When a breaker's contacts part under fault current, the arc must leave the fixed contact tip and move out under a stack of splitter plates. This part gives the arc's foot a path to run on. Each of the three poles has one, so 180,000 are needed a year.

Measure outward from the tip's outer edge, and up from the copper strap that carries the tip. The tip is 8 mm wide and 2 mm high. The strap is 20 mm wide and ends at 5.5 mm. The lowest splitter plate is 20.4 mm wide, has its underside 4 mm up and ends at 10.5 mm. An insulating fibre baffle stands across the path at 11.5 mm and must not be touched.

The part must conduct to the strap and stay on it when hot. It sees faults of up to 50 kA, for the few milliseconds of a break.

An arc foot burns whatever it stands on, so the path beyond the tip is steel, which melts some 400 °C higher than the copper of the strap. The part is a flat 1.5 mm blank, stamped and nickel plated, and brazed to the strap. Zinc, the common plating for steel, is wrong for this: it melts at 420 °C, while silver brazing takes over 600 °C, so it would give off fumes and weaken the joint. The nickel, about 5 µm thick, withstands the heat and takes the braze.

It starts 0.5 mm from the tip, a gap the arc easily crosses, and lies 0.5 mm lower than the tip's face. There it is 9 mm wide, close to the tip's 8 mm. It then widens to 16 mm, which spreads the foot under the plates.

The outer end is at 10.5 mm, in line with the splitter plates and 1 mm short of the baffle. The top lies 2.5 mm below the lowest plate.

Of the 10 mm length, 5 mm lies on the strap. That gives a brazed area of about 5 x 11.7 = 58 mm²; the other 5 mm reaches out beyond the strap's end.

CAD program (OpenSCAD, mm):

```openscad
// Arc runner. y points outward, with the tip's outer edge at y = 46; z = 0 is the top of the strap.
// Steel, plated with about 0.005 mm of nickel, not zinc: it is brazed to the strap.

$fn = 96;

TIP_Y = 42;
TIP_L = 8;
PLATE_T = 1.5;
PLATE_Y = [35, 56.5];

// The whole of an outline that is symmetric about x = 0.
function mirrored(half) = concat(
    half,
    [for (i = [len(half) - 1 : -1 : 0]) [-half[i][0], half[i][1], half[i][2]]]
);

function xy(c) = [c[0], c[1]];
function unit(v) = v / norm(v);

// The arc of radius r that rounds corner p between its neighbours a and b.
function fillet(a, p, b, r) =
    let (
        u = unit(a - p),
        v = unit(b - p),
        half_angle = acos(u * v) / 2,
        centre = p + unit(u + v) * r / sin(half_angle),
        start = p + u * r / tan(half_angle) - centre,
        from = atan2(start[1], start[0]),
        turn = -sign(cross(u, v)) * (180 - 2 * half_angle),
        steps = ceil($fn * abs(turn) / 360)
    )
    [for (i = [0 : steps])
        centre + r * [cos(from + turn * i / steps), sin(from + turn * i / steps)]];

// Corners are [x, y, fillet radius].
module outline(corners) {
    n = len(corners);
    polygon([
        for (i = [0 : n - 1])
            each fillet(
                xy(corners[(i + n - 1) % n]),
                xy(corners[i]),
                xy(corners[(i + 1) % n]),
                corners[i][2]
            )
    ]);
}

module prism(corners, z0, z1) {
    translate([0, 0, z0])
        linear_extrude(z1 - z0)
            outline(corners);
}

ARM_NOSE = TIP_Y + TIP_L / 2 + 0.5;
ARC_RUNNER = mirrored([[4.5, ARM_NOSE, 1], [8, 53, 2], [8, PLATE_Y[1], 1]]);

prism(ARC_RUNNER, 0, PLATE_T);
```
